A drone's battery plugs down into a floating socket. The socket must stand level, but the frame plate beneath it slopes 8 degrees along the aircraft. This part fills the space between. Datum: the middle of the socket's underside.

- Plate: 13.3 mm below the datum, falling towards the front, with M3 threads 52 mm to each side; M3 x 8 screws, and the plate is 3 mm thick.
- Socket: held by shoulder screws with 8 mm of M4 thread, 39 mm to each side.
- The socket's blades carry 53 V and about 170 A.
- Plugging in presses with up to 200 N.
- Damp and dust.
- 300 a year.

The part sits directly under live blades, so it should insulate even if a lead chafes. It also has to hold threads. Phenolic laminate does both, stays stiff when warm and comes as flat bar. At 300 a year I saw it and cut the slope; a moulded wedge would need a tool.

It is 30 mm wide and 120 mm long, with the underside mitred at 8 degrees, so it is about 11 mm high at the back and 15 mm at the front. It lies on the plate over its whole area, and 200 N is nothing to it.

The M3 screws stand square to the sloping plate, in 8 mm counterbores that leave a 5 mm floor. An 8 mm screw then just fills the plate's 3 mm thread, and its head lies sunk in the seat. The M4 holes are tapped right through from the level top.

CAD program (build123d, mm):

```python
"""Socket seat, drawn in the aircraft's frame: x forward, y to the left, z up. The datum, the middle of the socket's underside, is at (-243, 0, 474)."""

from build123d import *

ADD, CUT = Mode.ADD, Mode.SUBTRACT
SIDES = (1, -1)
CLEAR = {3: 3.4, 4: 4.5, 5: 5.5, 6: 6.6}
HINGE_X = 304
REAR_Z = 436
REAR_LEAN = 8
REAR = Pos(-HINGE_X, 0, REAR_Z) * Rot(0, REAR_LEAN, 0) * Rot(0, 0, 180)
HALF, PLATE = 30, 3
SKIN = HALF + PLATE
TIE_SCREWS = [(-57, s * 52) for s in SIDES]
SOCKET_X, SOCKET_Z, SOCKET_SCREW, SEAT_FLOOR = -243, (474, 515), 39, 5


def outline(points, on=Plane.XY):
    """A polygon; a third number rounds that corner."""
    with BuildSketch(on, mode=Mode.PRIVATE) as sketch:
        area = sum(a[0] * b[1] - a[1] * b[0] for a, b in zip(points, points[1:] + points[:1]))
        Polygon(*[tuple(p[:2]) for p in (points if area > 0 else points[::-1])], align=None)
        for p in points:
            if len(p) > 2 and p[2]:
                fillet(sketch.vertices().sort_by_distance((p[0], p[1], 0))[0], p[2])
    return sketch.sketch


def prism(points, z0, z1, on=Plane.XY, mode=ADD, taper=0):
    extrude(outline(points, on.offset(z0)), amount=abs(z1 - z0), dir=on.z_dir * (1 if z1 > z0 else -1), taper=taper, mode=mode)


def block(x0, x1, y0, y1, z0, z1, r=0, on=Plane.XY, mode=ADD):
    prism([(x0, y0, r), (x1, y0, r), (x1, y1, r), (x0, y1, r)], z0, z1, on, mode)


def rounds(d, points, z0, z1, on=Plane.XY, mode=ADD):
    with BuildSketch(on.offset(min(z0, z1)), mode=Mode.PRIVATE) as sketch:
        with Locations(*[tuple(p) for p in points]):
            Circle(d / 2)
    extrude(sketch.sketch, amount=abs(z1 - z0), mode=mode)


def holes(d, points, z0, z1, on=Plane.XY):
    rounds(d, points, z0, z1, on, CUT)


with BuildPart() as piece:
    block(SOCKET_X - 15, SOCKET_X + 15, -60, 60, 440, SOCKET_Z[0])
    split(bisect_by=Plane(REAR).offset(SKIN))
    holes(CLEAR[3], TIE_SCREWS, SKIN, 60, Plane(REAR))
    holes(8, TIE_SCREWS, SKIN + SEAT_FLOOR, 60, Plane(REAR))
    holes(4, [(SOCKET_X, s * SOCKET_SCREW) for s in SIDES], 440, SOCKET_Z[0])

result = piece.part
```
